Three planet pins in a robot joint's fast stage are pressed into a steel carrier at one end only. Your part supports their free ends and turns with the carrier, at up to 1,360 rpm.

Measure from the carrier's rear face. The pins are 4 mm across, stand at radius 12.75 at 0°, 120° and 240°, and end at 5.6. The planets on them are 14.5 across and need 4.6 of clear height with their washers. The carrier is 2.4 thick and has three M2 threads through it at radius 12.5, midway between the pins. A sun gear 13 across fills the centre up to 4.9, with a 12 mm shaft behind it.

A fixed wall stands at 5.9 and comes closer beyond 33 across, so stay inside that. At peak each free pin end pushes sideways with about 165 N. 1,500 a year.

The free ends need a plate behind the planets and something to hold it off the carrier. I mill both from one piece of 7075-T6: a ring 1.0 thick, 17 to 32.5 across, on three round posts 4.6 high. Separate spacers would add three loose parts and three joints.

With the ring's back at 5.6, 0.3 remains to the fixed wall. The 17 bore clears the sun by 2 mm a side.

The posts are 6.4 across and pass the planets with about 2.2 to spare. Each takes an M2 x 5 cap screw, its head sunk 2.8 deep in a 4.1 counterbore, so that 2.2 of thread reaches into the carrier and no head nears the wall.

The pin holes are reamed to 4.01, so the cage slides on. Allowing for chamfers, 0.7 of each hole bears: 165/(4 x 0.7) = 59 MPa, which this alloy carries easily.

The model, in build123d:

```python
"""First cage."""

import math
from build123d import *

EDGE = 0.15
MODULE = 0.5
SUN1_Z, PLANET1_Z, PLANETS1, PLANET1_B = 24, 27, 3, 4
ORBIT1 = MODULE * (SUN1_Z + PLANET1_Z) / 2
PIN_D = 4
PIN1_L = 8
PIN_FREE = PIN_D + 0.01
WASHER_T = 0.2
PLANET_PLAY = 0.2
CARRIER1_D, CARRIER1_T = 32.5, 2.4
CAGE_POST = PLANET1_B + 2 * WASHER_T + PLANET_PLAY
CAGE_L, CAGE_BORE = PIN1_L - CARRIER1_T, 17
POST1_D, POST1_R = 6.4, 12.5
CAGE_HOLE = 2.2
CAGE_COUNTERBORE = 4.1
CAGE_SEAT = 2.8


def broken(*corners):
    """A half section as (radius, z) points, from corners (diameter, z) or (diameter, z, chamfer)."""
    spots, points = [(c[0] / 2, c[1]) for c in corners], []
    for k, (corner, spot) in enumerate(zip(corners, spots)):
        if len(corner) == 2:
            points.append(spot)
            continue
        for other in (spots[k - 1], spots[(k + 1) % len(spots)]):
            share = corner[2] / math.dist(spot, other)
            points.append((spot[0] + (other[0] - spot[0]) * share, spot[1] + (other[1] - spot[1]) * share))
    return points


def section(points):
    """The sketch that a turned piece is revolved from."""
    with BuildSketch(Plane.XZ) as sketch:
        with BuildLine():
            Polyline(*points, close=True)
        make_face()
    return sketch.sketch


POST1_ANGLE = 180 / PLANETS1

with BuildPart() as cage:
    revolve(section(broken((CAGE_BORE, CAGE_POST), (CARRIER1_D, CAGE_POST), (CARRIER1_D, CAGE_L), (CAGE_BORE, CAGE_L))), Axis.Z)
    with BuildSketch():
        with PolarLocations(POST1_R, PLANETS1, POST1_ANGLE):
            Circle(POST1_D / 2)
    extrude(amount=CAGE_POST)
    with Locations(Pos(0, 0, CAGE_POST) * Rot(180, 0, 0)):
        with PolarLocations(ORBIT1, PLANETS1):
            CounterSinkHole(PIN_FREE / 2, PIN_D / 2 + EDGE, counter_sink_angle=90)
    with Locations((0, 0, CAGE_L)):
        with PolarLocations(POST1_R, PLANETS1, POST1_ANGLE):
            CounterBoreHole(CAGE_HOLE / 2, CAGE_COUNTERBORE / 2, CAGE_L - CAGE_SEAT)

result = cage.part
```
